Design the middle double gear of a wheel drive in a robot vacuum. It turns freely on a fixed 2 mm steel pin in a greased, closed case. Heights are from the case boss that it stands on.

- Driven by an acetal pinion: 12 teeth, module 0.6, profile shift +0.3, 18 mm away, teeth from −0.6 to 4.0 mm.
- Drives an acetal gear: 44 teeth, module 0.8, shift −0.3, 22.4 mm away on the opposite side, teeth from 4.2 to 9.0 mm.
- Pressure angle 20 degrees; ratios 4:1 in and 3.67:1 out.
- A boss on the lid limits it at 10.0 mm.
- Peak torque 0.095 N m; speed 330 rpm; both directions.
- Two per robot, 200,000 a year.
- Low noise matters, as the robot runs in living rooms.

Both mating gears are acetal, so this one is PA6: unlike plastics wear less on each other than acetal on acetal. Wheel and pinion are moulded in one piece, which leaves no joint to carry the torque.

The distances and ratios give 48 teeth of module 0.6 and 12 of module 0.8. The small pinion has a shift of +0.3, which thickens its roots; at peak they carry 0.095 / 0.0048 = 20 N.

The teeth meet their roots in fillets of 0.2 mm on the pinion and 0.15 mm on the wheel. At the tip of one pinion tooth, 20 N bends the 1.25 mm root with 20 × 1.76 / (4.8 × 1.25² / 6) = 28 MPa, and a sharp corner can double that, past the 45 MPa or so at which moist PA6 yields. By Dolan and Broghamer's formula, the 0.2 mm fillet raises it only 0.18 + (1.25 / 0.2)^0.15 × (1.25 / 1.76)^0.45 = 1.3 times, to 37 MPa. The mating tips stay 0.24 and 0.18 mm off the roots and clear the fillets.

Each flank is a curve through seven points of its involute, and strays less than 0.001 mm from it. A single arc would stray about 0.02 mm on the pinion and add noise.

The wheel is 3.5 mm wide and stays below the driven gear's teeth. The pinion is 6.1 mm long and covers them fully. Together they are 9.6 mm, with 0.4 mm of end play.

A recess in the wheel's face leaves a 1.6 mm web, near the thickness of the rim under the teeth, so the rim shrinks evenly and runs true. The bore is 2.1 mm, chamfered at both ends for the pin.

CAD program (CadQuery, mm):

```python
"""Second gear."""

import math
import cadquery as cq

PINION = 12
PROFILE_SHIFT = 0.3
WHEEL_STAGES = ((0.5, 48), (0.6, 48), (0.8, 44))  # module, teeth of the driven gear


def tan(angle):
    return math.tan(math.radians(angle))


def polar(r, angle, about=(0, 0)):
    return about[0] + r * math.cos(math.radians(angle)), about[1] + r * math.sin(math.radians(angle))


def turned(profile):
    """A section of (r, z), revolved about the upright axis."""
    return cq.Workplane("XZ").polyline(profile).close().revolve(360, (0, 0, 0), (0, 1, 0))


def teeth(module, count, shift, z=0):
    """Teeth of 20 degrees with backlash and filleted roots, each flank a curve through seven points of its involute; one points along x."""
    pitch = module * count / 2
    base, root, tip = pitch * math.cos(math.radians(20)), pitch - module * (1.25 - shift), pitch + module * (0.95 + shift)
    thick = module * (math.pi / 2 + 2 * shift * tan(20) - 0.1)
    roll = lambda r: math.tan(math.acos(base / r)) - math.acos(base / r) if r > base else 0
    half = lambda r: math.degrees(thick / 2 / pitch + roll(pitch) - roll(r))
    start = max(base, root + module / 3)  # below this no mating tooth touches, and the flank runs straight to its fillet
    flank = [start + (tip - start) * (k / 6) ** 2 for k in range(7)]
    cove = module / 4  # fillet at the root; it leaves the flank at the radius foot and meets the root circle a turn further on
    foot, turn = math.sqrt(root * (root + 2 * cove)), math.degrees(math.asin(cove / (root + cove)))
    outline = cq.Workplane("XY", origin=(0, 0, z)).moveTo(*polar(start, -half(start)))
    for k in range(count):
        a, b = 360 * k / count, 360 * (k + 1) / count
        rise, fall = [polar(r, a - half(r)) for r in flank], [polar(r, a + half(r)) for r in flank[::-1]]
        c, d = a + half(start), b - half(start)  # sides of the gap
        outline = (
            outline.spline(rise[1:], includeCurrent=True)
            .lineTo(*fall[0])
            .spline(fall[1:], includeCurrent=True)
            .lineTo(*polar(foot, c))
            .threePointArc(polar(cove, c + turn / 2 - 135, polar(root + cove, c + turn)), polar(root, c + turn))
            .lineTo(*polar(root, d - turn))
            .threePointArc(polar(cove, d - turn / 2 + 135, polar(root + cove, d - turn)), polar(foot, d))
            .lineTo(*polar(start, d))
        )
    return outline.close()


def cluster(module, count, width, pinion_module, pinion_width):
    """A gear with a pinion on its face, bored for a 2 mm pin."""
    height = width + pinion_width
    gear = teeth(module, count, -PROFILE_SHIFT).extrude(width)
    pinion = teeth(pinion_module, PINION, PROFILE_SHIFT, width).extrude(pinion_width)
    web = module * (count / 2 - 4.5)
    recess = turned([(4.6, 0), (web, 0), (web - 0.2, width - 1.6), (4.8, width - 1.6)])
    r, size = 2.1 / 2, 0.3  # bore and the chamfers at its mouths
    bore = turned([(0, 0), (r + size, 0), (r, size), (r, height - size), (r + size, height), (0, height)])
    return gear.union(pinion).cut(recess).cut(bore)


result = cluster(*WHEEL_STAGES[1], 3.5, WHEEL_STAGES[2][0], 6.1)
```
